- The rear shell of a robot's head. It protects camera wiring and lamps in falls, and comes off for service.
- Datum: neck axis and the neck drive's output face; x forward, y left, z up, in mm.
- The face parts meet it at x = 0, where the head is 134 wide at z 105 and its crown is at z 193.
- Head plate: M3 threads in its rear edge, x = −44, at y ±26, z 75.
- A 6 mm upright frame stands at x 14 to 20. Behind its clearance holes, at (±44, 141) and (±50, 63), the face has M3 inserts that start at x = 20.
- Ear caps with 37.7 spigots sit on the seam at z 104.
- Under the left ear cap, at z 80.5, the face's rim keeps the stub of its mould gate, which needs 0.8 of room behind the seam.
- Lamp light must show behind each ear.
- A fixed collar stands below, up to z 56; the head turns ±35° round it.
- 400 a year.

One moulded shell of PC-ABS, 3 mm thick, covers everything behind the seam and leaves its mould straight backward.

All screws go in from behind, in 7 mm wells, so the face stays clean. Two hold the shell to the head plate. Four stand on bosses that pass the seam by 14 mm and bear on the upright frame; their screws run on into the face's inserts and clamp the frame between the two shells. The frame then carries knocks from either side.

The rim has a half-round notch at each ear, 38 mm across, for the cap's spigot. Behind each ear a slit lets the lamp's light out. The lower edge rises from z 43 at the seam to about 56 at the back, round the collar. A shallow recessed panel, 1.2 mm deep, marks the back.

The model, in CadQuery:

```python
"""Helmet."""

import math
import cadquery as cq

DRAFT = 1
CLEARANCE = {2: 2.2, 3: 3.4, 4: 4.5, 5: 5.5, 6: 6.6}
SCREW_WELL, WELL_BOSS = 7, 11  # in the back covers
HEAD_TIE_X = 20
GATE_RELIEF = (5, 0.8, 8)  # room for the stub of a moulding's gate: width, depth, length
NECK_STEM = 72
COVER = 3
HEAD_ROWS = [(3, -30, 78, -38, 38, 2.4, 2), (35, -60, 85, -53, 53, 2.2), (70, -83, 91, -64, 64, 2.3, 2.4), (105, -92, 94, -67, 67, 2.45, 2.55),
             (140, -86, 84, -60, 60, 2.55), (168, -68, 64, -48, 48, 2.55, 2.5), (185, -43, 40, -32, 32, 2.3), (193, -12, 10, -8, 8, 2)]
JAW_LINE = [(-120, 66), (-60, 52), (0, 43), (30, 26), (56, -2), (-120, -2)]
EAR_Z = 104
EAR_D = 50
JAW_GATE_Z = 80.5  # under the left ear cap, where the helmet's rim is relieved for it
SIDE_LIGHT, SIDE_LIGHT_X = [(53, 105), (70, 103), (70, 106), (53, 111)], -31
HELMET_CREASE = [(22, 151), (38, 150), (54, 147)]
HEAD_PLATE = 6
HELMET_TIES, HELMET_MOUNT = [(44, 141), (50, 63)], 26
HEAD_FRAME = 6
BACK, Z = cq.Vector(-1, 0, 0), cq.Vector(0, 0, 1)
TAPER = math.tan(math.radians(DRAFT))
FLANK_LEAN = 2 * TAPER


def outline(points, x, radius=0):
    """A polygon in (y, z) at x, with rounded corners."""
    wire = cq.Wire.makePolygon([cq.Vector(x, y, z) for y, z in points], close=True)
    return wire.fillet2D(radius, wire.Vertices()) if radius else wire


def front_view(half, top, bottom, x0, x1, radius):
    """A rounded rectangle in (y, z), extruded from x0 to x1."""
    return (
        cq.Workplane("YZ", origin=(x0, 0, (top + bottom) / 2))
        .rect(2 * half, top - bottom)
        .extrude(x1 - x0)
        .edges("|X")
        .fillet(radius)
    )


def grown(points, by):
    """The counterclockwise polygon with each side moved outward."""
    ring = [cq.Vector(*p) for p in points]
    normals = [(b - a).normalized().cross(Z) for a, b in zip(ring, ring[1:] + ring[:1])]
    return [(p + (m + n) * (by / (1 + m.dot(n)))).toTuple()[:2] for p, m, n in zip(ring, normals[-1:] + normals, normals)]


def flared(points, x, length, radius=0, angle=DRAFT):
    """An outline at x, extruded with sides that lean outward."""
    spread = abs(length) * math.tan(math.radians(angle))
    end = outline(grown(points, spread), x + length, radius and radius + spread)
    return cq.Workplane(obj=cq.Solid.makeLoft([outline(points, x, radius), end], True))


def smooth(fine, *ways):
    """A spline through 13 evenly spaced points of a fine polyline; it starts and ends along the ways."""
    run = [0]
    for a, b in zip(fine, fine[1:]):
        run.append(run[-1] + (b - a).Length)
    points, i = [fine[0]], 0
    for k in range(1, 12):
        s = run[-1] * k / 12
        while run[i + 1] <= s:
            i += 1
        points.append(fine[i] + (fine[i + 1] - fine[i]) * ((s - run[i]) / (run[i + 1] - run[i])))
    points.append(fine[-1])
    return cq.Edge.makeSpline(points, tangents=[way * (run[-1] / 12) for way in ways], parameters=list(range(13)), scale=False)


def half_superellipse(fullness):
    """From (1, 0) over (0, 1) to (-1, 0)."""
    turns, power = [k * math.pi / 200 for k in range(201)], 2 / fullness
    return [(math.copysign(abs(math.cos(t)) ** power, math.cos(t)), round(math.sin(t), 12) ** power) for t in turns]


def cover_section(z, x0, x1, y0, half, front, back):
    """A section behind the seam, from which its flanks fall away with draft."""
    fine = [cq.Vector(x0 * v, u * (half + x0 * v * FLANK_LEAN), z) for u, v in half_superellipse(back)]
    curve = smooth(fine, cq.Vector(-1, -FLANK_LEAN, 0), cq.Vector(1, -FLANK_LEAN, 0))
    return cq.Wire.assembleEdges([curve, cq.Edge.makeLine(fine[-1], fine[0])])


def even(rows, count):
    """Rows at even steps, on curves that pass through the given ones and never overshoot them."""
    spans = [math.hypot(b[0] - a[0], max(abs(v - u) for u, v in zip(a[1:5], b[1:5]))) for a, b in zip(rows, rows[1:])]
    rates = [[(v - u) / h for u, v in zip(a, b)] for a, b, h in zip(rows, rows[1:], spans)]
    slopes = [rates[0], *([2 * p * q / (p + q) if p * q > 0 else 0 for p, q in zip(a, b)] for a, b in zip(rates, rates[1:])), rates[-1]]
    for i in range(count):
        s, k = i * sum(spans) / (count - 1), 0
        while k < len(spans) - 1 and s > spans[k]:
            s, k = s - spans[k], k + 1
        t, h = s / spans[k], spans[k]
        yield [(1 + 2 * t) * (1 - t) ** 2 * a + t * (1 - t) ** 2 * h * p + t * t * (3 - 2 * t) * b + t * t * (t - 1) * h * q
               for a, b, p, q in zip(rows[k], rows[k + 1], slopes[k], slopes[k + 1])]


def sculpted(rows, wall=0, bottom=0, top=0, count=16):
    """A smooth body through the rows, or the room inside its wall; bottom and top move the ends inward."""
    inner = []
    for k, row in enumerate(rows):
        a, b = rows[max(k - 1, 0)], rows[min(k + 1, len(rows) - 1)]
        slopes = [(b[i] - a[i]) / (b[0] - a[0]) * (-1) ** i for i in range(1, 5)]
        lean = sum(slopes) / 4
        rise = bottom if k == 0 else -top if k == len(rows) - 1 else wall * lean / math.hypot(1, lean)
        inner.append((row[0] + rise, *(row[i] - (-1) ** i * (wall * math.hypot(1, s) - rise * s) for i, s in enumerate(slopes, 1)), row[5], row[-1]))
    return cq.Workplane(obj=cq.Solid.makeLoft([cover_section(*row) for row in even(inner, count)]))


def crease(skin, points, depth=0.8, radius=12):
    """A shallow round valley in the skin, along a curve as it is seen from behind; it fades out at both ends."""
    curve = cq.Edge.makeSpline([cq.Vector(0, y, z) for y, z in points])
    face, centres = skin.faces("<X").val(), []
    for k in range(9):
        seen = curve.positionAt(k / 8)
        ray = cq.Edge.makeLine(seen - BACK * 10, seen + BACK * 150)
        at = min(ray.intersect(skin.val()).Vertices(), key=lambda vertex: vertex.X).Center()
        centres.append(at + face.normalAt(at) * (radius - depth * (1 - 1.5 * (k / 4 - 1) ** 4)))
    path = cq.Edge.makeSpline(centres)
    heading = path.tangentAt(0)
    start = cq.Plane(path.positionAt(0), BACK - heading * BACK.dot(heading), heading)
    return cq.Workplane(start).circle(radius).sweep(path)


def left_and_right(spots):
    return [(way * y, z) for y, z in spots for way in (1, -1)]


def bosses(spots, x, length=125, diameter=WELL_BOSS):
    """Round posts that start at x and widen backward by the draft."""
    cones = [cq.Solid.makeCone(diameter / 2, diameter / 2 + length * TAPER, length, cq.Vector(x, y, z), BACK) for y, z in spots]
    return cq.Workplane(obj=cq.Compound.makeCompound(cones))


def screw_wells(spots, seat):
    """Deep holes from behind, down to heads that bear at x = seat."""
    holes = cq.Workplane("YZ", origin=(seat - 1, 0, 0)).pushPoints(spots).circle(CLEARANCE[3] / 2).extrude(COVER + 2)
    return bosses(spots, seat, diameter=SCREW_WELL).union(holes)


def head_skin(wall=0):
    """The back of the head; its ends fall away from the seam."""
    skin = sculpted(HEAD_ROWS, wall, bottom=wall - 0.2, top=wall, count=20)
    for z, up in ((HEAD_ROWS[0][0] + wall, 1), (HEAD_ROWS[-1][0] - wall - 0.2, -1)):
        plane = cq.Plane(origin=(0, 0, z), normal=(TAPER, 0, up))
        skin = skin.intersect(cq.Workplane(plane).box(400, 400, 250, centered=(True, True, False)))
    return skin


def ear_opening():
    return cq.Workplane("XZ", origin=(0, 75, EAR_Z)).circle((EAR_D - 12) / 2).extrude(150)


def side_slit():
    """The lit slit behind the left ear."""
    return flared(SIDE_LIGHT, SIDE_LIGHT_X, -45, 1)


def helmet():
    ties, mounts = left_and_right(HELMET_TIES), left_and_right([(HELMET_MOUNT, NECK_STEM + HEAD_PLATE / 2)])
    tip, frame = HEAD_TIE_X - HEAD_FRAME, -44
    skin = head_skin()

    jaw = cq.Workplane("XZ", origin=(0, 75, 0)).polyline(JAW_LINE).close().extrude(150)
    panel = front_view(19, 158, 88, -110, -50, 12)
    island = front_view(9, 152, 112, -110, -50, 6)
    body = skin.cut(jaw).cut(panel.cut(island).cut(head_skin(1.2)))
    for groove in (side_slit(), crease(skin, HELMET_CREASE)):
        body = body.cut(groove).cut(groove.mirror("XZ"))

    # screws in deep bosses hold it to the frame, and draw the front cover onto it
    body = body.union(bosses(ties, tip, tip))
    body = body.cut(screw_wells(ties, tip - COVER)).cut(screw_wells(mounts, frame - COVER))
    hollow = head_skin(COVER).cut(bosses(ties, tip)).cut(bosses(mounts, frame))

    relief = flared([(y, JAW_GATE_Z + z) for y, z in ((58, -4), (70, -4), (70, 6), (58, 6))], -GATE_RELIEF[1], 2, angle=30)
    return body.cut(hollow).cut(ear_opening()).cut(relief)


result = helmet()
```
